Under the tilting housing of a robot wrist, this piece closes a gear channel 76 mm wide and carries the last reducer, which turns the tool. Take the joint face as zero and the tool axis as origin: the reducer's 170 mm flange seats 26 mm below, its 138 mm body passes upward, and its sixteen M6 screws and two 8 mm dowels lie on a 154 circle, twelve of the screws reaching the housing above. A gear shaft stands 132 mm to the side, with its end screw 3 mm below the joint; round it the housing offers four M6 threads on a 93 circle and two 10 mm dowels on a 94 circle. Tilting moments reach 2,350 N m and the tool's torque 2,000 N m. The joint holds grease, the mass hangs at the end of the arm, and 400 are made a year.

The piece is flat, so I mill it all over from 6061-T6 plate; at 400 a year that needs no pattern, and aluminium keeps the wrist light.

The outline is a disc of 172 mm round the reducer, joined to a 112 mm wide lobe that covers the gears. The plate is 26 mm thick, as the reducer's seat asks. Twelve reducer screws pass through it. Of the other four, two lie under the gear channel, where there is no iron above, and two so near its edge that a thread would leave a wall of only 1.8 mm, so all four end in threads in this plate. The tilting moment puts 4 × 2,350 / (16 × 0.154) = 3.8 kN on the worst screw.

Beyond the reducer the lobe deepens to 48 mm and stays 7 mm clear of its flange. A 64 mm pocket there gives room for the shaft's end screw and some grease, with a drain plug in its floor. Through the two 10 mm dowels this thick end also braces the housing above. With the two of 8 mm that makes four dowels in one joint, so their holes get the last pass of the reamer in a trial assembly, through both pieces.

The model, in build123d:

```python
"""Twist housing. The tool axis is z, the joint face lies at z = -160 and the gear shaft stands at y = 132."""

import math
from collections import namedtuple
from build123d import *

X, Y, Z = Vector(1, 0, 0), Vector(0, 1, 0), Vector(0, 0, 1)
SHOULDER_X, SHOULDER_Z = 310, 630
ARM_LENGTH = 1075
ELBOW_OFFSET = 250
FOREARM_LENGTH = 1250
LEAN = 54
SHOULDER = Pos(SHOULDER_X, 0, SHOULDER_Z)
PITCH = {3: 0.5, 4: 0.7, 5: 0.8, 6: 1, 8: 1.25, 10: 1.5, 12: 1.75, 16: 2}
CLEAR = {3: 3.4, 4: 4.5, 5: 5.5, 6: 6.6, 8: 9, 10: 11, 12: 13.5, 16: 17.5, 20: 22}
COUNTERBORE = {5: 10, 6: 11, 8: 15, 10: 18}
Reducer = namedtuple("Reducer", "flange_d body_d length front flange case_pcd case_n case_screw out_d out_pcd out_n out_screw hole_d way_pcd way_d ratio mean peak tilt")
SHOULDER_UNIT = Reducer(370, 328, 140, 45, 30, 350, 24, 12, 320, 240, 36, 10, 55, 136, 24, 219, 6600, 16500, 16000)
TWIST_UNIT = Reducer(170, 138, 60, 18, 16, 154, 16, 6, 134, 100, 12, 8, 24, 64, 10, 81, 800, 2000, 2600)  # a welding gun 0.3 m off the tool flange tilts it with 2350 N m at the peak torque of the wrist's tilting axis
Gear = namedtuple("Gear", "module teeth width bore hub_d length journal", defaults=[0])
CENTRE_GEAR = Gear(3, 84, 20, 112, 130, 20)
SWIVEL_PINION = Gear(3, 24, 24, 35, 56, 77)
ROLL_WHEEL, ROLL_PINION = Gear(2, 100, 14, 45, 64, 33), Gear(2, 50, 15, 22, 40, 108, 14)
BEND_WHEEL, BEND_PINION = Gear(2, 100, 14, 30, 52, 22), Gear(2, 50, 15, 22, 40, 91, 31)
PLATE = 8
OUTLET_Y = 238
OUTLET_Z = 159
PAD_Z = 370
SWIVEL_MOTOR_Z = 400
SWIVEL_MOTOR_ANGLE = 112.5
SHOULDER_Y = 25
SHOULDER_MOTOR_Y = 204
GAS_PIVOT = (-201, 464)
GAS_PIN = (120, -222)
FORK_Y = -200
CAP_T = 16
ELBOW_MOTOR_Y = 90
CASE_X = 135
COVER_X = 253
ROOT_X = 275
PINION_ANGLE = 27
ROLL_X = 1046
ROLL_PORT_X = 950
WRIST_R = 96
WRIST_SIDE = -72
NECK = [(0, -209), (91, -209), (91, -184), (64, -184), (64, -179), (54, -172, 6), (54, -126, 20), (88, -36), (0, -36)]
NECK_R = NECK[1][0]
NECK_GRIP = 20
WRIST_COVER_H = 22
SIDE_HALF = 56
SIDE_TOP = 60
DOWN_Y = 132
TILT_BOTTOM = -160
TWIST_R = 86
TWIST_Z = -220
CHANNEL_R = 38
TWIST_PLATE = 26
SUMP_H = 48
SUMP_Y = 92


def facing(out, at=(0, 0, 0), turned=0):
    """The plane through a point that looks along out, turned about it."""
    plane = Plane(at, Y if abs(out.X) > 0.8 else X, out)
    return Plane(plane.location * Rot(0, 0, turned))


def polar(radius, angle):
    return radius * math.cos(math.radians(angle)), radius * math.sin(math.radians(angle))


def on(plane, points):
    return [plane.from_local_coords(p) for p in points]


def circle_of(plane, pcd, count, first=None, skip=()):
    first = 180 / count if first is None else first
    return on(plane, [polar(pcd / 2, first + 360 * k / count) for k in range(count) if k not in skip])


def outline(corners, plane=Plane.XY):
    """A closed sketch through corners (x, y) or (x, y, radius)."""
    with BuildSketch(plane) as sketch:
        Polygon(*[c[:2] for c in corners], align=None)
        for c in corners:
            if len(c) > 2:
                fillet(sketch.vertices().sort_by_distance((*c[:2], 0))[0], c[2])
    return sketch.sketch


def oblong(x0, x1, y0, y1, radius):
    return [(x0, y0, radius), (x1, y0, radius), (x1, y1, radius), (x0, y1, radius)]


def turn(profile, plane=Plane.XY, mode=Mode.ADD):
    """Revolves a profile of (radius, height) about the plane's normal."""
    revolve(outline(profile, Plane(plane.origin, plane.x_dir, -plane.y_dir)), Axis(plane.origin, plane.z_dir), mode=mode)


def rod(d, start, end, plane=Plane.XY, mode=Mode.ADD):
    turn([(0, start), (d / 2, start), (d / 2, end), (0, end)], plane, mode)


Seat = namedtuple("Seat", "plane d depth lead", defaults=[1])
Holes = namedtuple("Holes", "out points d depth kind", defaults=["plain"])


def drill_size(holes):
    if holes.kind in ("tapped", "threaded"):
        return round(holes.d - PITCH[holes.d] + 0.01, 1)
    return holes.d - 0.2 if holes.kind in ("reamed", "fitted") else holes.d


def drill_depth(holes):
    """How deep the full diameter of the drill goes under a blind thread or a reamed hole."""
    return holes.depth + (3 * PITCH[holes.d] if holes.kind == "tapped" else 0.5)


def machine(*features):
    for f in features:
        with BuildPart(mode=Mode.PRIVATE) as cutter:
            r = f.d / 2
            if isinstance(f, Seat):
                turn([(0, 0), *([(r + f.lead, 0)] if f.lead else []), (r, -f.lead), (r, -f.depth), (0, -f.depth)])
            elif f.kind in ("tapped", "reamed"):
                core, deep = drill_size(f) / 2, drill_depth(f)
                above = 1 if f.kind == "reamed" else 0
                turn([(0, above), (r, above), (r, -f.depth), (core, -f.depth), (core, -deep), (0, -deep - 0.6 * core)])
            elif f.kind == "drilled":
                turn([(0, 0), (r, 0), (r, -f.depth), (0, -f.depth - 0.6 * r)])
            else:
                rod(f.d, -f.depth, 0)
        with Locations(*([f.plane] if isinstance(f, Seat) else [facing(f.out, p) for p in f.points])):
            add(cutter.part, mode=Mode.SUBTRACT)


def clearance(holes, thickness):
    """The holes in a piece that lies on the given tapped ones."""
    return Holes(holes.out, [p + holes.out * thickness for p in holes.points], CLEAR[holes.d], thickness)


def fitted(dowels, thickness):
    """The holes in a piece that slides over the given dowels."""
    return Holes(dowels.out, [p + dowels.out * thickness for p in dowels.points], dowels.d, thickness, "fitted")


def counterbores(holes, thickness, grip, d=None):
    return Holes(holes.out, [p + holes.out * thickness for p in holes.points], d or COUNTERBORE[holes.d], thickness - grip, "flat")


def case_holes(unit, face, depth, skip=(), under=0):
    return Holes(face.z_dir, circle_of(face.offset(-unit.front - unit.flange - under), unit.case_pcd, unit.case_n, skip=skip), unit.case_screw, depth, "tapped")


def heading(angle):
    """A direction in the plane of the arm, from +x toward +z."""
    return X.rotate(Axis.Y, -angle)


def pitch_r(gear):
    return gear.module * gear.teeth / 2


NECK_FACE = facing(X, (ROLL_X - FOREARM_LENGTH, 0, 0))
TWIST_FACE = facing(-Z, (0, 0, TWIST_Z))
SHOULDER_AXIS, ELBOW_AXIS = facing(Y, SHOULDER.position), facing(Y, (0, 0, -ELBOW_OFFSET))
SWIVEL_MOTOR_AT = polar(pitch_r(CENTRE_GEAR) + pitch_r(SWIVEL_PINION), SWIVEL_MOTOR_ANGLE)
PINION_AT = {"roll": polar(pitch_r(ROLL_WHEEL) + pitch_r(ROLL_PINION), PINION_ANGLE), "bend": polar(pitch_r(BEND_WHEEL) + pitch_r(BEND_PINION), -PINION_ANGLE), "twist": (0, 0)}
MOTOR_FACE = {"swivel": facing(Z, (*SWIVEL_MOTOR_AT, SWIVEL_MOTOR_Z)), "shoulder": SHOULDER_AXIS.offset(SHOULDER_MOTOR_Y), "elbow": ELBOW_AXIS.offset(ELBOW_MOTOR_Y),
              **{axis: facing(-X, (CASE_X, *at)) for axis, at in PINION_AT.items()}}
PIVOT_FACE = facing(-Y, (GAS_PIVOT[0], FORK_Y, GAS_PIVOT[1]))
NECK_PORT = NECK_FACE.offset(NECK_GRIP / 2).origin
GREASE = {"swivel": Holes(Z, [Vector(95, -40, PAD_Z)], 10, 28, "threaded"),
          "swivel outlet": Holes(Y, [Vector(0, OUTLET_Y, OUTLET_Z)], 16, 16, "tapped"),
          "shoulder": Holes(Y, circle_of(MOTOR_FACE["shoulder"], 206, 1, -90), 10, 34, "threaded"),
          "shoulder outlet": Holes(-Y, [heading(180 - LEAN) * SHOULDER_UNIT.way_pcd / 2 + Y * 10], 10, SHOULDER_Y - 10, "threaded"),
          "elbow": Holes(Y, circle_of(MOTOR_FACE["elbow"], 200, 1, 180), 10, 42, "threaded"),
          "elbow outlet": Holes(-Y, [Vector(ARM_LENGTH, -234, 54)], 10, 14, "threaded"),
          "gear case": Holes(X, [Vector(ROOT_X, 150, z) for z in (-106, 106)], 10, ROOT_X - COVER_X, "threaded"),
          "roll inlet": Holes(-Z, [Vector(ROLL_PORT_X, 0, -118)], 10, 44, "threaded"),
          "roll outlet": Holes(Y, [NECK_PORT + Y * (NECK_R - 2)], 10, 10, "tapped"),
          "twist outlet": Holes(-Z, [TWIST_FACE.origin], 10, 8, "threaded"),
          "wrist inlet": Holes(X, [X * (WRIST_R + 2)], 10, 17, "threaded"),
          "wrist outlet": Holes(-Y, [Vector(-31, WRIST_SIDE - WRIST_COVER_H, -39)], 10, WRIST_COVER_H - 1, "threaded"),
          "tilt": Holes(Z, [Vector(0, DOWN_Y, SIDE_TOP + 2)], 10, 25, "threaded"),
          "sump": Holes(-Z, [Vector(0, DOWN_Y + 8, TILT_BOTTOM - SUMP_H)], 10, 12, "threaded")}
PIN_FACE = facing(-Y, (GAS_PIN[0], FORK_Y, GAS_PIN[1]))
GREASE |= {name: Holes(-Y, [face.offset(t).origin], 10, t, "threaded") for name, face, t in (("keeper", PIVOT_FACE, PLATE), ("cap", PIN_FACE, CAP_T))}
UNDER_CHANNEL = (10, 11, 12, 13)  # these screws of the twist reducer end in the twist housing
TWIST_CASE = case_holes(TWIST_UNIT, TWIST_FACE, 15, skip=UNDER_CHANNEL, under=TWIST_PLATE)
TWIST_CASE_SHORT = case_holes(TWIST_UNIT, TWIST_FACE, 16, skip=set(range(TWIST_UNIT.case_n)) - set(UNDER_CHANNEL))
TWIST_DOWELS = Holes(-Z, circle_of(facing(Z, (0, 0, TILT_BOTTOM)), TWIST_UNIT.case_pcd, 2, 22.5), 8, 13, "reamed")
SUMP_HOLES = Holes(-Z, circle_of(facing(Z, (0, DOWN_Y, TILT_BOTTOM)), 93, 6, 0, skip=(4, 5)), 6, 15, "tapped")
SUMP_DOWELS = Holes(-Z, circle_of(facing(Z, (0, DOWN_Y, TILT_BOTTOM)), CHANNEL_R + SIDE_HALF, 3, 30, skip=(2,)), 10, 15, "reamed")  # this piece braces the housing above through them
TWIST_BORE = Seat(facing(-Z, (0, 0, TILT_BOTTOM - TWIST_PLATE)), TWIST_UNIT.body_d, TWIST_PLATE)
SUMP = Seat(facing(Z, (0, DOWN_Y, TILT_BOTTOM)), 64, SUMP_H - 12)
SUMP_GRIP = 42

with BuildPart() as housing:
    with BuildSketch(Plane.XY.offset(TILT_BOTTOM)) as plan:
        Circle(TWIST_R)
        with Locations((0, DOWN_Y / 2)):
            SlotCenterToCenter(DOWN_Y, 2 * SIDE_HALF, rotation=90)
        fillet(plan.vertices().filter_by_position(Axis.Y, 40, 90), 20)
    extrude(amount=-TWIST_PLATE)
    extrude(plan.sketch & outline(oblong(-80, 80, SUMP_Y, 220, 1), Plane.XY.offset(TILT_BOTTOM)), -SUMP_H)
    machine(TWIST_BORE, SUMP, clearance(TWIST_CASE, TWIST_PLATE), clearance(SUMP_HOLES, SUMP_H), counterbores(SUMP_HOLES, SUMP_H, SUMP_GRIP), GREASE["sump"])
    machine(TWIST_CASE_SHORT, fitted(TWIST_DOWELS, TWIST_PLATE), fitted(SUMP_DOWELS, SUMP_H))

result = housing.part
```
